- Two pins hold the base of a flat click spring inside a fly reel.
- Each stands on the floor of an aluminium housing. Datum: that floor and the pin's axis.
- The floor is 2 mm thick, with a 3.3 mm through hole for each pin.
- The spring is a strip 0.76 mm thick and 1.9 mm high. It wraps round the pins and must not be bent tighter than 3 mm inside radius.
- It is unhooked by hand when the reel is changed to the other winding hand; the pins themselves stay put for life.
- Side force under 10 N. The strip must not climb off.
- Room: a spool turns 3.3 mm above the floor; the housing's wall is 6.1 mm from the axis.
- Wet, with a little grease.
- 600 a year.

The pin never has to come out, so a press fit saves a screw and a thread. It is turned from 303 stainless, knurled and parted in one chucking.

- **Spigot:** 3.4 mm over the knurl's crests for the 3.3 mm hole, and 2 mm long, so it ends flush with the floor's far side. A 0.2 mm chamfer starts it straight. The knurl bites 0.05 mm a side. At 3.32 mm it would bite only 0.01 mm, and a drilled hole can easily come out 0.03 mm oversize, so the pin could sit loose. In such a hole the 3.4 mm knurl still bites 0.035 mm a side.
- **Body:** 6.2 mm across. The strip then bends to 3.1 mm inside, four times its thickness. It is 2.1 mm tall, which leaves the strip 0.2 mm of play.
- **Head:** 8 mm across and 0.7 mm thick. Its overhang of 0.9 mm covers the whole 0.76 mm strip, yet the spring can still be sprung off by hand. The top stays 0.5 mm under the spool.

CAD program (CadQuery, mm):

```python
"""Spring anchor."""

import cadquery as cq

PLATE_T = 4.5
CAVITY_DEPTH = 3.8
PANEL_H = 1.3
SPIGOT_D = 3.3
EDGE = 0.2
PRESS = 0.1  # over the crests of the knurl, which is drawn plain
POST_L = 2.1
POST_HEAD_H = 0.7
ANCHOR_D = 6.2
ANCHOR_HEAD_D = 8
PANEL = PLATE_T + PANEL_H


def headed_post(journal, head):
    """Its shoulder stands on the cavity's floor, at z = 0."""
    return (
        cq.Workplane("XY")
        .circle(journal / 2)
        .extrude(POST_L)
        .faces(">Z")
        .workplane()
        .circle(head / 2)
        .extrude(POST_HEAD_H)
    )


spigot = (
    cq.Workplane("XY")
    .circle((SPIGOT_D + PRESS) / 2)
    .extrude(-(PANEL - CAVITY_DEPTH))
    .faces("<Z")
    .edges()
    .chamfer(EDGE)
)

result = headed_post(ANCHOR_D, ANCHOR_HEAD_D).union(spigot)
```
